The shaft joins a toy quadcopter's propeller to the gear that drives it.

Datum: top face of the upper bush, on the axis, z up; mm.

- Bushes: two, bore 2.0, between z 0 and z −14.4. The shaft goes in from above and must not drop through.
- Gear: pressed on from below; blind bore 1.81, mouth z −14.8, floor z −19.1.
- Propeller: tapered bore, 3.08 at its mouth, seated on the shaft's end at z 10.8; inside, two flats 2.36 apart from z 5.5 up; M1.6 cross screw at z 8.3, square to the flats.
- Speed 6,300 rpm; lift 0.6 N; 24 mN m when blocked; the propeller hits things.
- Outdoors, no paint or grease.
- 240,000 a year.

A thick top on a thin shank wastes more than a third of a turned bar, but that is under 1 g a piece. Heading it from wire as thick as the shank would fail: the head would take about 22 mm of wire, 11 times its diameter, and beyond about 4.5 times it buckles even in two blows. So at 240,000 a year I turn it from 3 mm bar on sliding-head lathes, which also mill the flats and drill and tap the cross hole. Stainless steel 304 needs no coating outdoors.

- The shank is ground to 1.97 mm, for 0.03 mm of play in the bushes.
- The 3 mm head rests on the upper bush and tapers like the propeller's bore.
- Flats 2.3 mm apart turn the propeller's hole to the shaft's. The M1.6 hole is tapped through them and leaves about 0.6 mm of steel on each side at the axis, but almost none at the flats, which is the shaft's weak spot.
- The foot is knurled to 1.9 mm. That bites in the gear's 1.81 mm bore, yet still passes the bushes from above. Its end stands on the bore's floor and so sets the gear's height.
- Both ends are chamfered by 0.3 mm, to enter the gear and the propeller.

The part in FreeCAD (millimetres):

```python
"""Rotor shaft. Its head rests on the upper bush and tapers like the propeller's bore; the knurled foot carries the gear.

The top face of the upper bush, the brief's z 0, lies at z 12.2 here.
"""

import FreeCAD as App
import Part
from FreeCAD import Vector
from math import radians, tan

SLIDE_DRAFT = 0.55
BOSS_Z = -2
GEAR_Z = -7.8
GEAR_WEB = 0.9
BUSH_BORE = 2
BUSH_PROUD = 0.2
RUNNING = 0.03
END_FLOAT = 0.4
TUBE_TOP = 12
SHAFT_D, SHAFT_HEAD_D, SHAFT_TOP = BUSH_BORE - RUNNING, 3, 23
KNURL_D = 1.9
SHAFT_FOOT = GEAR_Z + GEAR_WEB  # the shaft stands on the floor of the gear's bore, which sets the end float
FLAT_Z, FLAT_W = 17.5, 2.3  # two flats on the head turn the propeller's hole to the shaft's
SHOULDER_Z, HUB_TOP = TUBE_TOP + BUSH_PROUD, BOSS_Z - BUSH_PROUD - END_FLOAT
CROSS_Z = 20.5
CROSS_D = 1.6


def slope(angle):
    return tan(radians(angle))


def post(d, z0, z1, draft=SLIDE_DRAFT):
    """A round post, d across at z0, that narrows toward z1."""
    height = z1 - z0
    if draft:
        return Part.makeCone(d / 2, d / 2 - height * slope(draft), height, Vector(0, 0, z0))
    return Part.makeCylinder(d / 2, height, Vector(0, 0, z0))


knurl = post(KNURL_D, SHAFT_FOOT, HUB_TOP, 0)  # the knurl is drawn smooth, over its crests
journal = post(SHAFT_D, HUB_TOP, SHOULDER_Z, 0)
head = post(SHAFT_HEAD_D, SHOULDER_Z, SHAFT_TOP)
shaft = knurl.multiFuse([journal, head]).removeSplitter().Solids[0]

ends = [
    e for e in shaft.Edges
    if isinstance(e.Curve, Part.Circle)
    and min(abs(e.CenterOfMass.z - SHAFT_FOOT), abs(e.CenterOfMass.z - SHAFT_TOP)) < 1e-4
]
shaft = shaft.makeChamfer(0.3, ends)

for s in (1, -1):
    y = min(s * FLAT_W / 2, s * SHAFT_HEAD_D)
    shaft = shaft.cut(Part.makeBox(
        SHAFT_HEAD_D, SHAFT_HEAD_D - FLAT_W / 2, SHAFT_TOP - FLAT_Z,
        Vector(-SHAFT_HEAD_D / 2, y, FLAT_Z),
    ))
shaft = shaft.cut(Part.makeCylinder(
    CROSS_D / 2, 2 * SHAFT_HEAD_D, Vector(0, -SHAFT_HEAD_D, CROSS_Z), Vector(0, 1, 0)
))

result = shaft
Part.show(result)
```
